A pusher grid stands out sideways from an upright post, held by one bracket low down and one of opposite hand higher up. From the post's outer face and the plane of the grid's back: three M6 threaded inserts sit in the post at 34, 48 and 62 mm behind that plane, with 13 mm heads standing 1.5 mm proud. The grid's upright tubes, 15 mm wide, begin 5 mm and 152.5 mm out from the post. A pack pushes the grid straight back, with 85 N on this bracket at 160 mm from the post, 5 million times a year. The grid must come off with a hex key. With one on each of two grids, 40 are needed a year.

The push acts level and backwards, so the bracket's web lies level and takes it edge on. At the post the web is 73 mm deep and 4 mm thick, with a modulus of 3,550 mm³, and 13.6 N·m gives 4 MPa. Standing upright, the same sheet would bend across its thickness. The web narrows to 10 mm at the outer tube, as the moment falls to nothing there.

One fold makes the leg that lies on the inserts' heads, 34 mm high. Its three holes are 28 mm apart over all, so the outer screws pull with about 490 N, light for M6. The leg works hardest: 490 N x 18 mm over half its length, 97 mm³, gives about 90 MPa. At 7.5 mm the holes leave room to set the grid straight.

The part is laser-cut from S355 and folded on the brake. Its front edge is welded to both upright tubes, and it reaches just to the outer one's far side.

The part in FreeCAD (millimetres):

```python
"""Right wing bracket.

x runs outward from the faces of the inserts' heads, 1.5 mm out from the post; y runs backward from the plane of the grid's back.
"""

import math

import FreeCAD as App
import Part
from FreeCAD import Vector

RIVET_HEAD = 1.5
WIDE_HOLE = 7.5
BEAM_SIDE = 115
BLOCK_H = 24
SEAT_T = 4
CAR_TUBE_W = 20
CAR_SIDE = BEAM_SIDE + CAR_TUBE_W / 2
POST_BACK = 32
POST_D = 50
POST_FACE = POST_BACK + POST_D
POST_AT = POST_BACK + POST_D / 2
BAR = 15
PRESS_RAIL_AT = POST_FACE + SEAT_T
SLIDER_AT = PRESS_RAIL_AT + BLOCK_H
SLIDER_T = 7
SLIDER_FACE = SLIDER_AT + SLIDER_T
WING_PROUD = 3
WING_IN = 130
WING_W = 310
WING_AT = SLIDER_FACE + WING_PROUD - BAR
WING_MULLION = WING_IN + WING_W / 2
BRACKET_D = WING_AT - POST_BACK
BRACKET_H = 34
BRACKET_SCREW_H = 22
BRACKET_PITCH = 14
BRACKET_SCREWS = [WING_AT - POST_AT + k * BRACKET_PITCH for k in (-1, 0, 1)]
BRACKET_T, BRACKET_R, BRACKET_SIDE = 4, 4, CAR_SIDE + RIVET_HEAD


def profile(*corners):
    """A flat outline, anticlockwise through (x, y) or (x, y, corner radius)."""
    points = [Vector(corner[0], corner[1], 0) for corner in corners]
    edges, ends = [], []
    for i, (x, y, *radius) in enumerate(corners):
        p = points[i]
        if not radius:
            ends.append((p, p, None))
            continue
        r = radius[0]
        u = (points[i - 1] - p).normalize()
        v = (points[(i + 1) % len(points)] - p).normalize()
        half = u.getAngle(v) / 2
        start, end = p + u * (r / math.tan(half)), p + v * (r / math.tan(half))
        middle = p + (u + v).normalize() * (r / math.sin(half) - r)
        ends.append((start, end, Part.Arc(start, middle, end).toShape()))
    for i, (start, end, arc) in enumerate(ends):
        if arc:
            edges.append(arc)
        edges.append(Part.LineSegment(end, ends[(i + 1) % len(ends)][0]).toShape())
    return Part.Face(Part.Wire(edges))


def angle_section(foot, height, t, r):
    """A bent angle in the x-z plane: its foot lies along +x on z = 0, its upright leg on x = 0."""
    flat = profile((0, 0, r + t), (foot, 0), (foot, t), (t, t, r), (t, height), (0, height))
    return flat.rotated(Vector(0, 0, 0), Vector(1, 0, 0), 90)


def bracket_outline():
    start, reach = BRACKET_T + BRACKET_R, WING_MULLION + BAR / 2 - BRACKET_SIDE
    return profile((start, 0), (reach, 0), (reach, 10, 4), (start + 14, BRACKET_D, 10), (start, BRACKET_D))


angle = angle_section(BRACKET_T + BRACKET_R + 1, BRACKET_H, BRACKET_T, BRACKET_R).extrude(Vector(0, BRACKET_D, 0))
plate = bracket_outline().extrude(Vector(0, 0, BRACKET_T))
bracket = angle.fuse(plate).removeSplitter()
for back in BRACKET_SCREWS:
    bracket = bracket.cut(
        Part.makeCylinder(WIDE_HOLE / 2, BRACKET_T + 2, Vector(-1, back, BRACKET_SCREW_H), Vector(1, 0, 0))
    )

result = bracket
Part.show(result)
```
